- Needed: 1,500 a year.
- Job: outer wall of the groove that keeps an O-ring in a vacuum valve's closing plate.
- Heights from the sealing face, which this part shares with the plate.
- Plate, 316L: locating step 22.36 mm across from 1.55 to 2.2; shoulder at 2.2, out to 25 mm; groove floor at 1.55; inner lip 17.4 mm across, undercut 30°.
- O-ring: 17 mm bore, 2 mm cord, centred on a 19 mm circle. It is pressed in from the face and must not be pulled out when the plate lifts.
- Chamber round the plate: 30 mm bore, gas flows through the gap.
- The part never comes off the plate; the shop has a laser welder.
- High vacuum, 150 °C bake; gas must not stay trapped behind the O-ring.

The ring is turned from 316L tube, the plate's own metal, so the laser weld that holds it is between like materials. Face, rim and flank come from one chucking; the back is then faced to 2.2 mm.

Its flank mirrors the plate's: 20.6 mm across at the face, widening at 30° to 22.4 mm. After the lips are rounded to 0.15 mm, the mouth is about 1.8 mm wide. The 2 mm cord goes in with a push and can't fall out.

The 22.4 mm bore fits the plate's step with 0.02 mm a side, which keeps the mouth even all round. The outside is 25 mm, flush with the plate, so the seam lies open to the laser at the rim. A small chamfer at the back clears the plate's inside corner.

One 0.8 mm radial hole runs from the rim to the flank and vents the outer corner to the chamber.

The model, in OpenSCAD:

```openscad
// Seal retainer.

$fn = 96;

DRILL_POINT = 140;
THICK_CORD = 2;
PLATE_D = 25;
PLATE_SEAL_D = 17;
PLATE_GROOVE = 1.55;
MOUTH_W = 1.6;
MOUTH_R = 0.15;
// the dovetail's outer flank is a ring of its own, so that its floor can be turned
RETAINER_BORE = 22.4;
RETAINER_H = 2.2;
FLOOR_R = 0.2;
BLEED_D = 0.8;
BLEED_DEPTH = 1.6;
SEAL_LINE_D = PLATE_SEAL_D + THICK_CORD;
LIP_D = SEAL_LINE_D + MOUTH_W;

eps = 0.01;

// The room that a drill leaves under z = 0.
module drilled(d, depth) {
    rotate_extrude()
        polygon([
            [0, eps],
            [0, -depth - d / 2 / tan(DRILL_POINT / 2)],
            [d / 2, -depth],
            [d / 2, eps]
        ]);
}

// Half section of the ring, with its rounded lip and chamfered bore.
module retainer_profile() {
    flank = atan2(PLATE_GROOVE, (RETAINER_BORE - LIP_D) / 2);
    lip_x = LIP_D / 2 + MOUTH_R / tan(flank / 2);
    steps = 24;

    polygon(concat(
        [for (i = [0 : steps])
            let (a = flank + 90 + (180 - flank) * i / steps)
            [lip_x + MOUTH_R * cos(a), MOUTH_R + MOUTH_R * sin(a)]],
        [
            [PLATE_D / 2, 0],
            [PLATE_D / 2, RETAINER_H],
            [RETAINER_BORE / 2 + FLOOR_R, RETAINER_H],
            [RETAINER_BORE / 2, RETAINER_H - FLOOR_R],
            [RETAINER_BORE / 2, PLATE_GROOVE]
        ]
    ));
}

module retainer() {
    difference() {
        rotate_extrude() retainer_profile();
        // outer bleed
        translate([0, PLATE_D / 2, RETAINER_H / 2])
            rotate([-90, 0, 0])
                drilled(BLEED_D, BLEED_DEPTH);
    }
}

retainer();
```
